Carpet and artificial turf are the floors that this robot foot has to grip, while the robot walks, lands and kicks balls. The floor lies 38 mm below the ankle's centre. Above it is a 5 mm aluminium plate, 177 x 68 mm, with its underside 32 mm below the ankle. A soft shoe, 184 x 75 mm at its lower edge, ends 20 mm below the ankle. From the ankle's centre (x sideways, y rearward), screws enter the plate from below at (±10, 0), (±10, 29), (±16, -80), (±26, -28) and (±27, 16). Their heads are up to 7.6 mm across and 2.4 mm high, and must stay within reach for repairs. 1,000 are wanted a year.

Grip and shock both ask for rubber, and the plate's height leaves 6 mm for it. Natural rubber is pressed into a tray and bonded under the plate.

The tray's rim is 4 mm thick and rises 12 mm from the plate's underside to the shoe's edge. It covers the plate's metal edge, which would otherwise hit balls and furniture, and closes the gap below the shoe. Outside, the sole stands 1 mm proud of the shoe all round, so rubber touches first. Inside, it leaves 0.3 mm round the plate.

Ten holes of 8.5 mm go right through under the screws. They clear the heads and let a driver in, so the foot comes apart without tearing off the sole.

Five grooves, 4 mm wide, run across the foot to bite when it pushes forward or back, and three notches break the toe's edge. They are 2.8 mm deep, which leaves 3.2 mm of rubber under the plate.

CAD program (CadQuery, mm):

```python
"""Sole. A rubber tray with a notched edge and cross grooves, bonded under the foot plate; the foot's screws pass through it."""

import cadquery as cq

ANKLE_HEIGHT = 38
SOLE_T = 6
WELT_Z = -20
SHOE = [(-80, -37, 37, -40, -2, 2.6, -20), (-66, -37.5, 37.5, -40, 0, 2.65, -20), (-48, -37.5, 37.5, -40, 6, 2.9, -20), (-15, -35.5, 35.5, -40, 17, 3.6, -20), (16, -36, 36, -40, 19, 4.8, -20), (31, -36, 36, -40, 19, 5, -20)]
FOOT_DOWELS = [(0, 0), (0, 29)]
FOOT_SCREWS, SHOE_SCREWS = [(x, y) for x in (-10, 10) for _, y in FOOT_DOWELS], [(x * s, y) for x, y in ((16, -80), (26, -28), (27, 16)) for s in (-1, 1)]

PLATE_Z = SOLE_T - ANKLE_HEIGHT


def foot_outline(grow, z):
    """The shoe's rim, grown or shrunk."""
    right = [(r[2] + grow, r[0]) for r in SHOE]
    left = [(-x, y) for x, y in reversed(right)]
    (toe_x, toe_y), (heel_x, heel_y) = right[0], right[-1]
    return (
        cq.Workplane("XY", origin=(0, 0, z))
        .moveTo(toe_x, toe_y)
        .spline(right[1:], tangents=[(0, 1), (0, 1)], includeCurrent=True)
        .threePointArc((0, heel_y + heel_x), left[0])
        .spline(left[1:], tangents=[(0, -1), (0, -1)], includeCurrent=True)
        .threePointArc((0, toe_y - toe_x), right[0])
        .close()
    )


floor, toe = -ANKLE_HEIGHT, SHOE[0]

sole = foot_outline(1, floor).extrude(WELT_Z - floor)
sole = sole.cut(foot_outline(-3, PLATE_Z).extrude(WELT_Z - PLATE_Z))

screw_holes = (
    cq.Workplane("XY", origin=(0, 0, floor))
    .pushPoints(FOOT_SCREWS + SHOE_SCREWS)
    .circle(8.5 / 2)
    .extrude(SOLE_T)
)
grooves = (
    cq.Workplane("XY", origin=(0, 0, floor))
    .pushPoints([(0, y) for y in (-96, -66, -42, -14, 44)])
    .rect(90, 4)
    .extrude(2.8)
)
toe_notches = (
    cq.Workplane("XY", origin=(0, toe[0], floor))
    .polarArray(toe[2], 245, 50, 3)
    .rect(10, 5)
    .extrude(2.8)
)

result = sole.cut(screw_holes).cut(grooves).cut(toe_notches)
```
